Ninety-six O-rings seal the pistons of a pipetting pump. They lie in open recesses, 5.6 mm wide and 1.6 mm deep, in the top of a cylinder block, 12 x 8 at 9 mm pitch. We need the part that keeps them there and still lets service change them.

The pistons are 3 mm thick, with ends tapered to 2.2 mm. All 96 are lowered in together, and an end may hang 1.5 mm off centre. As they rise, each drags its ring upward with an estimated 2.7 N, 260 N in all.

From the centre of the block's top face, M3 threads are at (±36, ±39.5). Springs of 5.3 mm diameter rise out of the block at (±45, ±18). Bearings of 15 mm diameter come down to the block's face at (±62.5, ±27), and the piston plate comes down to 16 mm above it. The block is 88 mm wide. Yearly need: 300.

One plate over all the recesses holds every ring. With the pistons out, it comes off once its four screws and the four clips above the springs are removed. It is milled from 6061-T6, 109 x 88 x 3 mm, and anodised.

Each piston passes through a 3.4 mm hole, 0.2 mm clear all round, so the metal covers 1.1 mm of the ring's width. Above it a 45° funnel opens to 5.8 mm. It catches a 2.2 mm piston end up to 1.8 mm off centre, which matters when 96 go in at once. The funnel is 1.2 mm deep and leaves 1.8 mm of straight hole.

The length of 109 mm stops 0.5 mm short of the descending bearings. Holes of 5.7 mm let the springs through.

The screws sit along the two long edges, so drag bends the plate between them. Half the load, 130 N x 21.5 mm, over the 39 mm left between the funnels gives 47 MPa, well within the alloy's strength. How far the middle bows still has to be measured, because it would let the rings shift.

The model, in CadQuery:

```python
"""Seal retainer."""

import cadquery as cq

SIDES = (-1, 1)
CLEARANCE = {2.5: 2.7, 3: 3.4, 4: 4.5, 5: 5.5, 6: 6.6}


def corners(x, y):
    return [(side * x, other) for side in SIDES for other in (-y, y)]


PITCH, COLUMNS, ROWS = 9, 12, 8  # wells 96
BLOCK_W = 88
PUMP_L, RETAINER_T, RETAINER_FUNNEL, PUMP_SCREWS = 109, 3, 5.8, corners(36, 39.5)
PINS = corners(45, 18)
SPRING_BORE = 5.7

result = (
    cq.Workplane("XY")
    .box(PUMP_L, BLOCK_W, RETAINER_T, centered=(True, True, False))
    .edges("|Z")
    .fillet(2)
    .faces(">Z")
    .workplane(origin=(0, 0, 0))
    .pushPoints(PUMP_SCREWS)
    .hole(CLEARANCE[3])
    .pushPoints(PINS)
    .hole(SPRING_BORE)
    .rarray(PITCH, PITCH, COLUMNS, ROWS)
    .cskHole(CLEARANCE[3], RETAINER_FUNNEL, 90)
)
```
